Please design the fixed base of a floor-mounted robot arm, 300 a year. Measure from the floor and the vertical waist axis.

Four M12 anchors stand on a 250 mm square. At 275 mm up, the waist plate lands with a Ø208 spigot 6 mm long and twelve M6 screws on Ø226. Its bowl, Ø197 at the top, hangs inside to 173 mm, and a Ø116 motor to 78 mm. A cable loop lies round the floor, with a clamp reaching 131 mm from the axis.

At the back, 141 mm from the axis, a 110 × 212 × 4 connector plate sits centred 130 mm up, on six M4 at 48 mm to each side and 30, 162 and 230 mm up. It must pull out with the parts on its back, 76 mm wide. A floor plate closes the underside.

A crash brings 1,000 N m of overturning or 820 N m about the axis. Coolant splashes it. Keep within 400 mm square.

The base stands still, so its weight costs no motor torque, and grey iron is stiff and casts well round a large core. I sand cast it upright. The body tapers from Ø278 to Ø268.5 to leave the mould.

Walls of 5 mm are enough: at the top the ring's section modulus is about π × 132² × 5 = 274,000 mm³, so 1,000 N m gives 4 MPa before the window is counted. The inside is still 134 mm in radius at the floor, which clears the cable clamp.

The top turns inward as a 10 mm flange for the Ø208 seat and the M6 threads. The foot is 296 mm square and touches the floor only on four 80 mm pads, so only those need milling underneath. A crash across the corners pulls one anchor with about 1,000 / 0.354 = 2,800 N.

A flat boss at the back takes the plate. Its 80 × 188 window lets the 76 mm parts through, and a 9 mm frame round it carries the M4 threads.

The model, in FreeCAD:

```python
"""Pedestal."""

import math
import FreeCAD as App
import Part
from FreeCAD import Vector

STOCK = 2.5  # machining stock a side in cored holes
DRAFT = 1.5
PITCH = {2.5: 0.45, 3: 0.5, 4: 0.7, 5: 0.8, 6: 1, 8: 1.25, 10: 1.5, 20: 1.5}


def top(z):
    return App.Placement(Vector(0, 0, z), App.Rotation())


def under(z):
    return App.Placement(Vector(0, 0, z), App.Rotation(Vector(1, 0, 0), 180))


def rear(y, z=0):
    return App.Placement(Vector(0, y, z), App.Rotation(Vector(1, 0, 0), -90))


def polar(radius, angle):
    return radius * math.cos(math.radians(angle)), radius * math.sin(math.radians(angle))


def ring(circle, count, phase=0):
    return [polar(circle / 2, phase + 360 * k / count) for k in range(count)]


def corners(wide, high):
    return [(x * wide / 2, y * high / 2) for x, y in ((1, 1), (-1, 1), (-1, -1), (1, -1))]


def holes(face, spots, d, depth):
    """Cylinders for like holes in a face."""
    cylinders = []
    for x, y in spots:
        cylinder = Part.makeCylinder(d / 2, depth, Vector(x, y, -depth))
        cylinder.Placement = face
        cylinders.append(cylinder)
    return cylinders


def tapped(face, spots, m, depth):
    """Threads, and the deeper holes under them."""
    return holes(face, spots, m, depth) + holes(face, spots, m - PITCH[m], depth + 2 * PITCH[m])


FOOT, FOOT_H, PAD, PAD_H = 296, 20, 80, 5
PEDESTAL_D, PEDESTAL_TOP_D, PEDESTAL_H = 278, 268.5, 275  # tapered for the mould
PEDESTAL_WALL, PEDESTAL_FLANGE = 5, 10
ANCHOR_HOLES = holes(under(0), corners(250, 250), 14, FOOT_H)  # M12 anchors
FOOT_DOWELS = holes(under(0), [(125, -95), (-125, 95)], 8, 12)
RIM_SPOTS = ring(226, 12, 15)
PEDESTAL_SEAT = (208, PEDESTAL_FLANGE + 1, 1)  # diameter, depth, lead-in chamfer
PEDESTAL_THREADS = tapped(top(PEDESTAL_H), RIM_SPOTS, 6, PEDESTAL_FLANGE + 2)
FLOOR_SPOTS = ring(282, 4)
FLOOR_THREADS = tapped(under(PAD_H), FLOOR_SPOTS, 4, 8)
PLATE_W = 110
PLATE_H = 212
PLATE_R = 10
PLATE_FACE = rear(141, 130)  # the plate's y points down
PLATE_BOSS = (126, 147.5, 242)  # width, reach, top
PLATE_PLAY = 1
WINDOW, FRAME_T, FRAME_RELIEF = (80, 188, 5), 9, 108  # behind its frame the boss is cored to that width
PLATE_SPOTS = [*corners(96, 200), (48, -32), (-48, -32)]
PLATE_THREADS = tapped(PLATE_FACE, PLATE_SPOTS, 4, FRAME_T + 1.5)
HAN_Y = (68, 4)  # power, signals
HAN_RELIEF = (92, 106, 3)  # behind the sockets' screws
BLEND = 6


def about_z(points):
    """A round body, from the corners of half its section: (diameter, height), and a fillet radius."""
    spots = [Vector(d / 2, 0, height) for d, height, *_ in points]
    ends, arcs = [], []
    for k, (spot, point) in enumerate(zip(spots, points)):
        if len(point) == 2:
            ends.append((spot, spot))
            arcs.append(None)
            continue
        radius = point[2]
        before = (spots[k - 1] - spot).normalize()
        after = (spots[(k + 1) % len(spots)] - spot).normalize()
        half = before.getAngle(after) / 2
        reach = radius / math.tan(half)
        start, end = spot + before * reach, spot + after * reach
        middle = spot + (before + after).normalize() * (radius / math.sin(half) - radius)
        ends.append((start, end))
        arcs.append(Part.Arc(start, middle, end).toShape())
    edges = []
    for k, arc in enumerate(arcs):
        if arc:
            edges.append(arc)
        edges.append(Part.makeLine(ends[k][1], ends[(k + 1) % len(ends)][0]))
    return Part.Face(Part.Wire(edges)).revolve(Vector(0, 0, 0), Vector(0, 0, 1), 360)


def rounded(wide, high, radius, centre):
    """The outline of a rectangle with round corners."""
    arcs = [
        Part.makeCircle(radius, centre + Vector(x, y, 0), Vector(0, 0, 1), 90 * k, 90 * k + 90)
        for k, (x, y) in enumerate(corners(wide - 2 * radius, high - 2 * radius))
    ]
    edges = []
    for arc, following in zip(arcs, arcs[1:] + arcs[:1]):
        start = arc.valueAt(arc.LastParameter)
        end = following.valueAt(following.FirstParameter)
        edges += [arc, Part.makeLine(start, end)]
    return Part.Wire(edges)


def tapered(wide, high, radius, centre, height, taper):
    """A rounded block that narrows away from its outline; a negative height goes down."""
    inset = abs(height) * math.tan(math.radians(taper))
    far = rounded(wide - 2 * inset, high - 2 * inset, radius - inset, centre + Vector(0, 0, height))
    return Part.makeLoft([rounded(wide, high, radius, centre), far], True, True)


def pocket(wide, high, radius, start, depth, y=0):
    """A rounded block on the plate's face, from `start` along its normal."""
    block = Part.Face(rounded(wide, high, radius, Vector(0, y, start))).extrude(Vector(0, 0, depth))
    block.Placement = PLATE_FACE
    return block


def pedestal_body():
    width, reach, boss_top = PLATE_BOSS
    foot = tapered(FOOT, FOOT, 3, Vector(0, 0, PAD_H), FOOT_H - PAD_H, DRAFT)
    pads = [tapered(PAD, PAD, 3, Vector(x, y, PAD_H), -PAD_H, DRAFT) for x, y in corners(FOOT - PAD, FOOT - PAD)]
    drum = about_z([(0, FOOT_H - 1), (FOOT - 3, FOOT_H - 1), (FOOT - 3, FOOT_H), (PEDESTAL_D, FOOT_H, BLEND), (PEDESTAL_TOP_D, PEDESTAL_H), (0, PEDESTAL_H)])
    boss = tapered(width, reach, 8, Vector(0, reach / 2, FOOT_H), boss_top - FOOT_H, 1.1)
    return foot.multiFuse([*pads, drum, boss]).removeSplitter()


def pedestal_room():
    low, high, mouth = PEDESTAL_D - 2 * PEDESTAL_WALL, PEDESTAL_TOP_D - 2 * PEDESTAL_WALL, PEDESTAL_SEAT[0] - 2 * STOCK
    room = about_z([(0, 0), (low, 0), (high, PEDESTAL_H - PEDESTAL_FLANGE, 5), (mouth, PEDESTAL_H - PEDESTAL_FLANGE), (mouth, PEDESTAL_H), (0, PEDESTAL_H)])
    plate = pocket(PLATE_W + 2 * PLATE_PLAY, PLATE_H + 2 * PLATE_PLAY, PLATE_R + PLATE_PLAY, 0, 10)
    window = pocket(*WINDOW, 0, -FRAME_T)
    frame_relief = pocket(FRAME_RELIEF, *WINDOW[1:], -FRAME_T, -20)
    han_relief = pocket(*HAN_RELIEF[:2], 4, 0, -HAN_RELIEF[2], sum(HAN_Y) / 2)
    return room.multiFuse([plate, window, frame_relief, han_relief]).removeSplitter()


piece = pedestal_body().cut(pedestal_room())

seat_d, seat_depth, seat_lead = PEDESTAL_SEAT
piece = piece.cut(Part.makeCylinder(seat_d / 2, seat_depth, Vector(0, 0, PEDESTAL_H - seat_depth)))
piece = piece.cut(Part.makeCone(seat_d / 2, seat_d / 2 + seat_lead, seat_lead, Vector(0, 0, PEDESTAL_H - seat_lead)))

for tools in (PEDESTAL_THREADS, ANCHOR_HOLES, FOOT_DOWELS, FLOOR_THREADS, PLATE_THREADS):
    piece = piece.cut(tools)

result = piece.removeSplitter()
Part.show(result)
```
